- Joins a planetary reducer's carrier to the limb it turns, in a running robot's leg joint. 180 are needed a year.
- Datum: the axis and the front face of the output bearing; forward is positive.
- Bearing: 70 mm bore, 13 wide. Its inner ring must be clamped against the carrier's shoulder at −13.
- Carrier: meets this piece at −9; nine M5 threads, 7 deep, on a 56 mm circle at 20, 60 and 100° from each of three 6 mm dowels.
- Limb: seats at +12; six M6 screws on the same circle, 40 and 80° from each dowel. The dowels stand 4 mm into it.
- Seal lip for a 78 mm shaft, between +1 and +6.
- Load: 300 N m at peak, with up to 15 kN sideways. Speed up to 1,150°/s.

Everything shares the 56 mm circle: three dowels, six M6 threads and nine M5 screws make eighteen holes, one every 20°. The M5 heads sink 14.5 mm, so the limb can sit flat over them. About 2.2 mm of metal remains between a counterbore and the next M6 thread.

The three dowels run through the flange and 7 mm into the carrier. Torque puts 300 / 0.028 / 3 = 3.6 kN on each; with a third of the side load that is 8.6 kN, or 303 MPa in shear, even if the screws' friction held nothing.

The 78 mm head forms a shoulder 3 mm wide on the bearing's inner ring, made to nip it by 0.02 mm. Unfaced, the hub does that only for a ring of the full 13 mm: rings are sold up to about 0.1 mm narrower, and such a one would be loose by 0.08 mm. So before assembly each hub's rear end is faced, until hub and the carrier's 4 mm step together are 0.02 mm shorter than their own measured ring. The three then stay together as a set. Bearing seat and seal track are turned in one chucking of 7075, so the lip runs true. The track is bare aluminium, and its wear needs watching. The head's rear edge enters the seal first, and a sharp one would cut the lip. It has a 1 mm chamfer, whose corners are rounded with emery cloth; a longer one would reach under the seal. The chamfer begins at 76 mm across, which may still be wider than the slack lip, so the head goes in through a greased sleeve of thin film, which is then drawn out forward. A 44 mm bore takes out metal that carries little.

CAD program (CadQuery, mm):

```python
"""Leg drive output flange. z = 0 lies 4 mm ahead of the brief's datum, the bearing's front face."""

import math
import cadquery as cq

PRESS = 0.02
LEAD_IN = 0.5
RING_SLIP = 0.01
NIP = 0.02  # on a ring of full width; each hub's rear end is faced to its own ring and carrier
PITCH = 1
TAP_DRILL = 5
CLEARANCE = 5.5
CAP_HEAD = 8.5  # across
DRILL_POINT = 0.3  # of the diameter, at 118 degrees

# The module's levels along its axis: z = 0 is the housing's mounting face, and the output looks up.
roller = (70, 100, 13)
lip = 4
seal = (78, 90, 5)
spigot = (96, 2)
proud = 8
boss = 4
out = (56, 6)
centre = 44
hub_screws = (56, 5, 12, (20, 60, 100))
z_roller = -lip - roller[2]  # back of the output bearing
z_hub = z_roller + boss  # flange and carrier meet inside its bore
CARRIER_PLATE = 4


def polar(r, angle):
    return r * math.cos(math.radians(angle)), r * math.sin(math.radians(angle))


def bolt_circle(d, count, start):
    return [polar(d / 2, start + 360 * k / count) for k in range(count)]


def tap(thread, depth):
    """Tapped hole, down from z = 0; it is drilled three pitches deeper."""
    core, floor = TAP_DRILL / 2, -depth - 3 * PITCH
    return (
        cq.Workplane("XZ")
        .polyline([
            (0, 0), (thread / 2, 0), (thread / 2, -depth), (core, -depth),
            (core, floor), (0, floor - 2 * core * DRILL_POINT),
        ])
        .close()
        .revolve(360, (0, 0, 0), (0, 1, 0))
        .val()
    )


dowel_points = bolt_circle(out[0], 3, 0)
output_points = [p for start in (40, 80) for p in bolt_circle(out[0], 3, start)]
hub_points = [p for start in hub_screws[3] for p in bolt_circle(hub_screws[0], 3, start)]
hub_thread = boss + CARRIER_PLATE - 1  # depth of the carrier's threads; they end inside its plate
hub_seat = z_hub - hub_thread + 1.5 + hub_screws[2]


def make_output_flange():
    """Screwed to the carrier, it clamps the output bearing's inner ring; three dowels run through it into the carrier."""
    lead = lip + spigot[1] - seal[2]  # chamfer that leads the head into the seal's lip, and ends behind the seal; its corners are rounded by hand
    bore, head, hub = centre / 2, seal[0] / 2, (roller[0] - RING_SLIP) / 2
    back = -lip - NIP
    threads = (
        cq.Workplane("XY", origin=(0, 0, proud))
        .pushPoints(output_points)
        .eachpoint(tap(out[1], 2 * out[1] + 1).moved)
    )
    return (
        cq.Workplane("XZ")
        .polyline([
            (bore, proud - LEAD_IN), (bore + LEAD_IN, proud),
            (head - LEAD_IN, proud), (head, proud - LEAD_IN),
            (head, back + lead), (head - lead, back),
            (hub, back),
            (hub, z_hub + LEAD_IN), (hub - LEAD_IN, z_hub),
            (bore, z_hub),
        ])
        .close()
        .revolve(360, (0, 0, 0), (0, 1, 0))
        .cut(threads)
        .faces(">Z").workplane(origin=(0, 0, proud))
        .pushPoints(hub_points)
        .cboreHole(CLEARANCE, CAP_HEAD + 0.5, proud - hub_seat)
        .pushPoints(dowel_points)
        .hole(out[1] - PRESS)
    )


result = make_output_flange()
```
